This part closes the base of an indoor delivery robot and is its lowest load floor. Datum: centre of the base, x sideways, y rearward.
- Carry 55 kg in crates of 600 x 400 mm.
- Cover the base: 650 wide, 713 long; each front corner has facets of 28 mm at 22.5 degrees and 35.5 mm at 45 degrees.
- Rest on the base's level top edges and on ribs at x ±197 and y ±115.
- Meet pairs of M6 nuts, 20 and 43 mm in from the outline: front and rear at x ±81 and ±243, sides at y -245, -75 and 95. They sit in folded parts and scatter a little.
- Clear the mast's feet, which stand beyond x ±287 from y 294 back, and beyond x ±320 from y 230 back.
- Come off toward the front with the mast standing. Shelf rails end 4.5 mm above the supports.
- 100 a year.

A flat sheet does this job, since the ribs below give the stiffness. I cut it by laser from 2.5 mm 5052 and powder-coat it black. The largest open bay is about 394 x 237 mm. A crate presses with 540 N / (600 x 400 mm) = 2.25 kPa, which bends that bay by about 0.6 mm.

The thickness also leaves 2 mm under the shelf rails, so the sheet slides out forward. Stepped notches in the rear corners clear the mast's feet by 1 mm and are open to the rear, so nothing hooks on the way out.

The 28 screw holes are 7 mm rather than the usual 6.6 for M6, because the nuts below sit in folded parts that never line up exactly. The front corners have a 4 mm radius, kind to hands and to the coating.

CAD program (FreeCAD, mm):

```python
"""Deck, drawn in its place on the robot: x and y from the centre of the base, z up from the ground."""

import math
import FreeCAD as App
import Part
from FreeCAD import Vector

BASE_W, BASE_L = 650, 713
FRONT, REAR = -BASE_L / 2, BASE_L / 2
SKIRT_T = 2
DECK_Z, DECK_T = 236, 2.5
DECK_HOLE, DECK_GAP = 7, 1  # room for the scatter of the bent pieces below
ROOF_Z = DECK_Z - DECK_T
FACETS = ((22.5, 28), (45, 35.5))  # each front corner: angle and length
TIE_X = (-243, -81, 81, 243)  # screw pairs across the front and the rear
TIE_Y = (-245, -75, 95)  # and along the sides
TIE_HOLES = (18, 41)  # from the corner between skirt and deck
FOOT_T = 3
FOOT_Y = 230
FOOT_X = BASE_W / 2 - SKIRT_T - FOOT_T
UPRIGHT_W = 30
UPRIGHT_D = 60
UPRIGHT_Y = 324
UPRIGHT_IN = FOOT_X - UPRIGHT_W
UPRIGHT_FRONT = UPRIGHT_Y - UPRIGHT_D / 2
SIDES = (1, -1)  # left, right


def corner_points():
    """The three bends of the left front corner."""
    x, y = BASE_W / 2 - sum(length * math.cos(math.radians(angle)) for angle, length in FACETS), FRONT
    points = [(x, y)]
    for angle, length in FACETS:
        x, y = x + length * math.cos(math.radians(angle)), y + length * math.sin(math.radians(angle))
        points.append((x, y))
    return points


def round_corners(shape, points, radius):
    """Round the upright edges at these points of the left half and at their mirror images."""
    edges = [
        e for e in shape.Edges
        if any(math.hypot(abs(e.CenterOfMass.x) - x, e.CenterOfMass.y - y) < 0.01 for x, y in points)
    ]
    return shape.makeFillet(radius, edges)


DECK_SCREWS = [(x, y) for x in TIE_X for hole in TIE_HOLES for y in (FRONT + SKIRT_T + hole, REAR - SKIRT_T - hole)]
DECK_SCREWS += [(side * (BASE_W / 2 - SKIRT_T - hole), y) for side in SIDES for y in TIE_Y for hole in TIE_HOLES]

# room for foot plate and upright; the deck slides out to the front
foot_corner = (FOOT_X - DECK_GAP, FOOT_Y - DECK_GAP)
upright_corner = (UPRIGHT_IN - FOOT_T - DECK_GAP, UPRIGHT_FRONT - DECK_GAP)

left = [
    *corner_points(),
    (BASE_W / 2, foot_corner[1]),
    foot_corner,
    (foot_corner[0], upright_corner[1]),
    upright_corner,
    (upright_corner[0], REAR),
]
outline = [Vector(-x, y, ROOF_Z) for x, y in reversed(left)] + [Vector(x, y, ROOF_Z) for x, y in left]
deck = Part.Face(Part.makePolygon(outline + outline[:1])).extrude(Vector(0, 0, DECK_T))

deck = round_corners(deck, corner_points(), 2 * SKIRT_T)
deck = round_corners(deck, [foot_corner], 1.5)
deck = round_corners(deck, [upright_corner], 2)

deck = deck.cut([Part.makeCylinder(DECK_HOLE / 2, DECK_T + 2, Vector(x, y, ROOF_Z - 1)) for x, y in DECK_SCREWS])

result = deck
Part.show(result)
```
